Users of an air-line lubricator count falling oil drops through a clear polycarbonate dome, and this piece forms and encloses the drops. The datum is the floor of the dome's socket. There a spigot, Ø6 up to 1 mm and Ø4.64 from there up to 2.6 mm, with a 4.5 × 1 O-ring centred 1.7 mm up, leads the oil down to the air stream. Oil arrives outside the piece at its foot and must rise to the dome's roof, 36.2 mm up. The dome's bore is Ø9.2 at 11.5 mm and Ø8.7 at the roof. From above comes a coned needle, Ø0.6 at its tip and Ø1.5 after 4.5 mm; when shut, its tip is 32.25 mm above the datum. Pressure is almost equal on all sides, with mineral oil up to 45 °C. 20,000 a year.

The drop must be visible, so the piece is clear: polycarbonate, like a window, injection moulded. Resistance to users' oils is to be tested.

Oil climbs outside the tube, whose upper end, Ø7.1, leaves 0.8 mm to the dome. Three fins, 1.8 mm wide at the foot and 1.2 mm at the roof, centre it and stand 0.65 mm above its end. They are welded to the roof by ultrasound, and oil flows in between them. Flat ends would weld poorly, so each fin ends in a pointed ridge, 0.3 mm high and 0.35 mm wide, which melts. For the ridges to reach the roof, the fins have 0.05 mm of play all round: the dome's radius shrinks by only 0.01 mm per millimetre of height, so without play a fin 0.02 mm too large would jam 2 mm below the roof. The needle goes into the dome before the tube, as its thread can't pass afterwards; a quarter turn short of shut, it centres the tube while it is welded.

The top hole is Ø1.2. The needle's cone reaches that diameter 35.25 mm up, exactly where the hole begins, and so shuts it. Below, a Ø3 spout hangs 2.5 mm free, so that oil lets go as a drop instead of running down the wall. It falls some 29 mm.

At the foot a Ø6.14 bore with a lead-in squeezes the O-ring by 25%. The walls are 1.2 to 1.5 mm thick, the spout's 0.9 to 1 mm.

CAD program (CadQuery, mm):

```python
"""Drip tube. The needle's seat. Three fins centre it in the dome, and are welded to the dome's roof"""

import cadquery as cq

LEAD_IN = 0.7
TOWER_Z = 30
DOME_STEP = 48.5
DRIP_Z, DRIP_TOP, DOME_ROOF, DOME_END = 11, 46.55, DOME_STEP - 1.3, TOWER_Z - 7.5


def revolved(*outline):
    """A body of revolution about z from corners (r, z)."""
    return cq.Workplane("XZ").polyline(outline).close().revolve(360, (0, 0, 0), (0, 1, 0))


DOME_BORE = (4.6, 4.35)  # radii at its foot and under its roof
PLAY = 0.05  # between fins and dome, so that the ridges reach the roof
RIDGE_R, RIDGE_W, RIDGE_H = 3.9, 0.35, 0.3  # across each fin's end; melts in the weld

top, roof, foot = DRIP_TOP - DRIP_Z, DOME_ROOF - DRIP_Z, 0.3
lean = (DOME_BORE[0] - DOME_BORE[1]) / (DOME_ROOF - DOME_END)

fins = (
    cq.Workplane("XY", origin=(0, 0, foot))
    .polarArray(4.25, 30, 360, 3)
    .rect(2.5, 1.8)
    .extrude(roof + RIDGE_H - foot, taper=0.5)
    .intersect(revolved((3.6, foot), (DOME_BORE[1] - PLAY + lean * (roof - foot), foot), (DOME_BORE[1] - PLAY, roof),
                        (RIDGE_R + RIDGE_W / 2, roof), (RIDGE_R, roof + RIDGE_H), (RIDGE_R - RIDGE_W / 2, roof), (3.3, roof)))
)
tube = revolved(
    (3.4, foot), (4.3, foot), (3.55, top), (0.85, top), (0.6, top - 0.3), (0.6, top - 4),
    (1.5, top - 4), (1.6, top - 1.5), (2.4, top - 1.5), (2.75, 2.9), (3.07, 2.9), (3.07, foot + LEAD_IN),
)

result = tube.union(fins)
```
